To empty and rinse a floor robot's dust chamber by hand, the owner opens a door on top of the tank. In mm from the robot's centre line (plus is its left), back from the tank's front edge and up from its top face, the mouth spans -31 to 47 and 6.3 to 64.3, with a foam seal 4 wide and 2 thick round it; the hinge's 2 × 20 pins lie 73.1 back and 2.6 up, and turn in knuckles 9.6 wide at ±30; the tank's front wall has slots 8.6 wide and 0.8 deep at ±41, from 14 to 17 below the top, and with the tank in the robot a chassis wall stands 2 ahead of it. The opening in the robot's shell that the tank slides out through ends 5.4 above the tank's top. The door must open by about 165 degrees, stay shut under suction inside (7,000 Pa from the robot's blower, up to 12,000 Pa while the dock empties the tank) and when carried, and be made 60,000 times a year.

Suction pulls the door shut, so the catches only have to beat the seal's push and rough carrying. That allows one ABS moulding with its own catches.

The plate is 2 mm thick. Carried on the seal, about 83 × 63 mm, the dock's 12 kPa bends it to about 5 MPa. It closes 1.4 mm above the tank, which squeezes the 2 mm foam by 30 %.

Two tabs, 8 mm wide, hang in front of the tank's wall and hook 0.7 mm deep into its slots. They need to spring forward by those 0.7 mm to let go, and with the tank in the robot the chassis wall leaves them less than 0.5 mm, so the door can't open there.

Small windows in the plate let the mould's steel reach the barbs by a straight pull. They lie outside the seal. Four lugs stand on both sides of the tank's knuckles, and their 1.97 mm bores grip the pins.

The part in build123d (millimetres):

```python
"""Bin door.

x = 0 is the robot's centre line, with its left at +x; the tank's front edge is at y = 48.7 and its top face at z = 61."""

from functools import cache
from math import radians, tan
from build123d import *

THIN = 2
DRAFT, SKIN_DRAFT, DEEP_DRAFT = 1, 0.75, 0.6
SIDES = (1, -1)  # left, right
TANK_HALF = 85
TANK_FRONT = 48.7
TANK_RIM = 59
TANK_TOP = TANK_RIM + THIN
DOOR = (-46, 52.5, 47.1, 119)
DOOR_Z = TANK_TOP + 1.4
DOOR_HINGE, DOOR_HINGE_X, DOOR_KNUCKLE, DOOR_PIN_L = (121.8, 63.6), 30, 2.4, 20
DOOR_TAB_X, DOOR_TAB_W, DOOR_CATCH_Z, DOOR_BARB = 41, 8, 47, 0.7
BAY_OPEN = 66.4  # top of the opening in the robot's shell that the tank slides out through


def disc(d, x=0, y=0):
    with BuildSketch() as s:
        with Locations((x, y)):
            Circle(d / 2)
    return s.sketch


def outline(*corners):
    """A polygon through (x, y), or (x, y, radius) for a rounded corner."""
    with BuildSketch() as s:
        with BuildLine():
            Polyline([c[:2] for c in corners], close=True)
        make_face()
        for x, y, r in (c for c in corners if len(c) > 2 and c[2]):
            fillet(s.vertices().sort_by_distance((x, y, 0))[0], r)
    return s.sketch


def rect(x0, x1, y0, y1, r=0):
    with BuildSketch() as s:
        with Locations(((x0 + x1) / 2, (y0 + y1) / 2)):
            RectangleRounded(abs(x1 - x0), abs(y1 - y0), r) if r else Rectangle(abs(x1 - x0), abs(y1 - y0))
    return s.sketch


def prism(sketch, z0, z1, taper=DRAFT, on=Plane.XY):
    """The sketch, laid at z0 and extruded to z1; it narrows toward z1 by the taper."""
    way = 1 if z1 > z0 else -1
    solid = Solid.extrude(sketch.face().moved(Pos(0, 0, z0)), (0, 0, z1 - z0))
    if taper:
        walls = [f for f in solid.faces() if abs(f.normal_at().Z) < 0.5]
        solid = solid.draft(walls, Plane((0, 0, z0), z_dir=(0, 0, way)), taper)
    return solid.moved(Location(on))


def cut(*tools):
    add(list(tools), mode=Mode.SUBTRACT)


def fuse(*solids):
    add(list(solids))


def along_x(sketch, x0, x1, taper=0):
    """A sketch in y and z, extruded along x."""
    return prism(sketch, x0, x1, taper, Plane.YZ)


def both(a, b):
    """What two solids share."""
    return Compound(a.intersect(b).solids()).solid()


def lean(high, draft):
    return high * tan(radians(draft))


def tank_front(z):
    return TANK_FRONT + lean(TANK_RIM - z, SKIN_DRAFT)


def door_knuckle(x0, x1, *profile):
    """A lug round the door's pin; the profile is in y and z from the pin."""
    lug = along_x(outline(*((DOOR_HINGE[0] + y, DOOR_HINGE[1] + z) for y, z in profile)), min(x0, x1) - 1, max(x0, x1) + 1)
    return both(lug, prism(rect(x0, x1, 100, 140), TANK_RIM, BAY_OPEN, DEEP_DRAFT))


def door_pin_cores(d):
    return {way: [along_x(disc(d, *DOOR_HINGE), s * (DOOR_HINGE_X - DOOR_PIN_L / 2 - 1), s * (TANK_HALF + 5))] for way, s in (("+X", 1), ("-X", -1))}


def bin_door_cores():
    return door_pin_cores(1.97)


@cache
def make_bin_door(cored=True):
    """Opens the dust chamber for emptying and rinsing by hand. Two tabs catch in the tank's front wall; in the robot the chassis keeps them there."""
    top, r, wall, barb = DOOR_Z + THIN, DOOR_KNUCKLE, TANK_FRONT - 0.1, tank_front(DOOR_CATCH_Z) + DOOR_BARB
    tab = outline((DOOR[2], DOOR_Z), (DOOR[2] + 0.2, DOOR_CATCH_Z - 2.6), (wall - 0.3, DOOR_CATCH_Z - 2.6), (barb, DOOR_CATCH_Z - 0.5),
                  (barb, DOOR_CATCH_Z), (wall, DOOR_CATCH_Z), (wall - 0.2, top), (DOOR[2], top))
    with BuildPart() as p:
        add(prism(outline((DOOR[0], DOOR[2]), (DOOR[1], DOOR[2]), (DOOR[1], DOOR[3], 3), (DOOR[0], DOOR[3], 3)), DOOR_Z, top, 0))
        for s in SIDES:
            x = s * DOOR_TAB_X
            cut(prism(rect(x - DOOR_TAB_W / 2 - 0.2, x + DOOR_TAB_W / 2 + 0.2, wall - 0.2, wall + 1.2), DOOR_Z, top, 0))
            fuse(both(along_x(tab, x - 6, x + 6), prism(rect(x - DOOR_TAB_W / 2, x + DOOR_TAB_W / 2, 40, 60), top, 40, DEEP_DRAFT)))
            for k in SIDES:
                low = DOOR_Z - DOOR_HINGE[1]
                fuse(door_knuckle(*(s * DOOR_HINGE_X + k * reach for reach in (5, DOOR_PIN_L / 2)), (-6, low), (-2, low), (-1, -r + 0.1), (1, -r + 0.1), (r - 0.1, -1), (r - 0.15, 1), (1, r - 0.1), (-1, r - 0.1), (-6, low + THIN)))
        if cored:
            cut(*sum(bin_door_cores().values(), []))
    return p.part


result = make_bin_door()
```
